Each of the ten smaller wheels of a tracked robot has two aluminium rims, 110 mm in diameter and 34 mm wide, that start 42 mm either side of the wheel's middle and need a soft tread. They roll on the inner face of a rubber track, 65 mm from the axle, while the track's guide horns pass between them, out to 30 mm from the middle. At full pull the worst-placed tread is pressed with 1.2 kN, in water and grit; a year's robots take 600.

A metal rim would grind grit into the track, so the tread is natural rubber, which is tough and takes repeated squeezing well. The rim and the track leave a ring 10 mm thick.

I make it 33 mm wide, 1 mm less than the rim, so that it doesn't hang over the edge. The load is then 1,200 / 29 = 41 N per mm of tread between the chamfers. The outer corners have 2 mm chamfers, where a sharp edge would tear first. The inner side stays 12 mm away from the horns.

The plain section with no undercut is pressed in a simple mould, which 600 a year can pay for. The straight bore gives a full-width surface for gluing to the rim.

The part in build123d (millimetres):

```python
"""Road tyre. z runs along the axle from one side of the tyre, not from the wheel's middle."""

from build123d import *

WHEEL_R = 65
TYRE_T = 10
WHEEL_HALF = 76
RIM_U = 42


def half_section(*corners):
    """The sketch of a turned piece from corners (r, z); a third number chamfers that corner."""
    points = []
    for before, corner, after in zip(corners[-1:] + corners[:-1], corners, corners[1:] + corners[:1]):
        here = Vector(corner[:2])
        cuts = [here + (Vector(other[:2]) - here).normalized() * corner[2] for other in (before, after)] if len(corner) > 2 else [here]
        points += [(p.X, p.Y) for p in cuts]
    with BuildSketch(Plane.XZ) as sketch:
        Polygon(*points, align=None)
    return sketch.sketch


TYRE_W = WHEEL_HALF - RIM_U - 1
radius = WHEEL_R

with BuildPart() as tyre:
    revolve(half_section((radius - TYRE_T, 0), (radius, 0, 2), (radius, TYRE_W, 2), (radius - TYRE_T, TYRE_W)), Axis.Z)

result = tyre.part
```
